An indicator lamp sits inside a sealed pod, and the user must see it through a control panel above. Please design the piece that brings the light out and keeps the water out.

Datum: top face of the pod's polycarbonate lid. The lid is 2.5 mm thick there and has a round-ended slot of 32.1 × 4.5 mm. The panel's underside is 6.7 mm above the datum and its top 8.7 mm, measured over the slot's middle; both fall 0.06 mm per mm toward the tail. The panel's slot is 32.4 × 4.8 mm, in line with the lid's. A socket boss begins 20.3 mm from the slot's middle, toward the tail.

Water presses from outside with 0.2 bar, and gas from inside with up to 0.3 bar. Pool water, sun. We need 50,000 a year.

Light has to cross 8.7 mm from lid to panel top, so the window is a solid light guide, 32 × 4.4 mm, that fills both slots with a little play. Clear polycarbonate is the choice because the lid is polycarbonate too: the two can be welded ultrasonically, with no seal to age. It must be a UV-stabilised grade, because plain polycarbonate yellows in the sun.

A flange of 37 × 9.4 mm, 1.5 mm thick, lies on the lid and gives the weld its land. Gas at 0.3 bar lifts it with 0.03 × 330 = 10 N, which a weld round the whole flange carries easily. The flange's end stops 1.8 mm short of the socket boss.

An ultrasonic weld needs a ridge to start the melt; with a flat underside it can leak. So a pointed ridge, 0.4 mm high and 0.5 mm wide at its root, runs all round the flange's underside, midway across the 2.45 mm that lies on the lid. It melts away in the weld.

Below the flange the guide runs 4 mm down, through the lid and 1.5 mm beyond it, toward the lamp. At the top it follows the panel's slope and stands about 1.2 mm proud, with a 0.9 mm chamfer. It is injection moulded, parted under the flange.

CAD program (FreeCAD, mm):

```python
"""Lamp window. The datum, the lid's top face, lies at z = 150.5 and the slot's middle at x = 35.5; the tail is toward +x."""

import math
import FreeCAD as App
import Part
from FreeCAD import Vector

DRAFT = 1.0
RIB_DRAFT = 0.6
DECK_Z, DECK_FALL = 161.5, 0.06
LAMP_X, LAMP_L, LAMP_W = 35.5, 32, 4.4
LID_TOP = 150.5


def outline(length, width, z):
    r = width / 2
    x0 = LAMP_X - length / 2 + r
    x1 = LAMP_X + length / 2 - r
    return Part.Wire([
        Part.LineSegment(Vector(x0, -r, z), Vector(x1, -r, z)).toShape(),
        Part.Arc(Vector(x1, -r, z), Vector(x1 + r, 0, z), Vector(x1, r, z)).toShape(),
        Part.LineSegment(Vector(x1, r, z), Vector(x0, r, z)).toShape(),
        Part.Arc(Vector(x0, r, z), Vector(x0 - r, 0, z), Vector(x0, -r, z)).toShape(),
    ])


def oblong(length, width, z0, z1, draft=DRAFT):
    """The outline stands at z0 and narrows toward z1."""
    inset = 2 * abs(z1 - z0) * math.tan(math.radians(draft))
    return Part.makeLoft([outline(length, width, z0), outline(length - inset, width - inset, z1)], True, True)


def height(x):
    return DECK_Z - DECK_FALL * x


def under(drop=0.0):
    """All that lies more than drop below a sloping plane, which is DECK_Z high at x = 0 and falls toward the tail. The plane lies 0.2 mm above the panel's top."""
    profile = Part.makePolygon([
        Vector(-300, -200, -60),
        Vector(300, -200, -60),
        Vector(300, -200, height(300) - drop),
        Vector(-300, -200, height(-300) - drop),
        Vector(-300, -200, -60),
    ])
    return Part.Face(profile).extrude(Vector(0, 400, 0))


window = oblong(LAMP_L, LAMP_W, LID_TOP, 166, RIB_DRAFT).common(under(-1))
top = max(window.Faces, key=lambda f: f.CenterOfMass.z)
window = window.makeChamfer(0.9, top.Edges)

flange = oblong(LAMP_L + 5, LAMP_W + 5, LID_TOP, LID_TOP + 1.5)
plug = oblong(LAMP_L, LAMP_W, LID_TOP, LID_TOP - 4, RIB_DRAFT)
# A pointed ridge under the flange starts the weld, and melts away in it
ridge = oblong(LAMP_L + 3, LAMP_W + 3, LID_TOP, LID_TOP - 0.4, 30).cut(
    oblong(LAMP_L + 2.5, LAMP_W + 2.5, LID_TOP - 0.4, LID_TOP, 30))

result = window.multiFuse([flange, plug, ridge]).removeSplitter()
Part.show(result)
```
